A hand jack lowers when its user backs off a screw that holds a steel ball on its seat. Design the screw. Depths are from the face of the jack's base.

- The ball is 7 mm across, its centre 42 mm deep when shut, on the edge of a 5 mm bore at 65.5 MPa.
- The hole: 12 mm bore to 13 mm deep with a 30° lead-in, then M10 x 1.5 thread to 30 mm, then 8.5 mm bore. The oil returns to the tank through a port 32 mm deep, so it must get past the screw's end.
- Tank oil must not leak out along the screw, shut or one turn open.
- The user turns it with a tube of 16 mm bore that has a 6 mm slot across its end.
- 3,000 a year.

The ball pushes back with 65.5 MPa x 19.6 mm², about 1.3 kN, which an M10 thread in C45 holds easily. The screw is turned from bright bar, 53 mm long, and blackened.

Its tip is 6.5 mm thick over 12 mm, so oil has a 1 mm gap all round on its way to the port. A drill's dimple, 4.5 mm wide, centres the ball and bears on it in a ring.

Behind the thread and its relief, an 11.5 mm stem runs in the 12 mm bore. A groove 8.7 mm in diameter and 2.5 mm wide takes an 8.5 x 2 O-ring. It sits 6 to 9 mm deep when shut, so one turn, 1.5 mm, leaves it well inside the bore.

The stem stands about 14 mm out of the face and fits inside the tube. A hole reamed to 4.97 mm, 6 mm from its end, holds a pressed 5 mm cross pin for the slot.

The model, in OpenSCAD:

```openscad
// Release screw: z counts from its tip toward the user; shut, the tip is 39.3 mm deep in the base.

$fn = 96;
eps = 0.01;

RELIEF = 3.15;
VALVE_THREAD = 10;
GLAND_D = 12;
TIP_D = 6.5;
TIP_LENGTH = 12;
STEM_NECK_D = 7.8;
STEM_D = 11.5;
STEM_FROM = 28;
STEM_LENGTH = 53;
DIMPLE_D = 4.5;  // a drill's point in the tip centres the ball and bears on it all round
SEAL_D = 8.7;
SEAL_WIDTH = 2.5;
STEM_SEAL = 30.5;
CROSS_HOLE = 4.97;
CROSS_END = 6;
POINT = tan(31);  // height of a drill's point over its radius
DIMPLE = DIMPLE_D / 2 * POINT;

// (diameter, z) corners
profile = [
    [0, DIMPLE],
    [DIMPLE_D, 0],
    [TIP_D, 0],
    [TIP_D, TIP_LENGTH],
    [VALVE_THREAD - 2, TIP_LENGTH],
    [VALVE_THREAD, TIP_LENGTH + 1],
    [VALVE_THREAD, STEM_FROM - RELIEF],
    [STEM_NECK_D, STEM_FROM - RELIEF],
    [STEM_NECK_D, STEM_FROM],
    [STEM_D, STEM_FROM],
    [STEM_D, STEM_LENGTH - 1],
    [STEM_D - 2, STEM_LENGTH],
    [0, STEM_LENGTH],
];

module part() {
    rotate_extrude()
        polygon([for (p = profile) [p[0] / 2, p[1]]]);
}

module seal_groove() {
    translate([0, 0, STEM_SEAL])
        difference() {
            cylinder(d = GLAND_D, h = SEAL_WIDTH);
            translate([0, 0, -eps])
                cylinder(d = SEAL_D, h = SEAL_WIDTH + 2 * eps);
        }
}

module cross_hole() {
    translate([0, 0, STEM_LENGTH - CROSS_END])
        rotate([0, 90, 0])
            cylinder(d = CROSS_HOLE, h = 2 * STEM_D, center = true);
}

difference() {
    part();
    seal_groove();
    cross_hole();
}
```
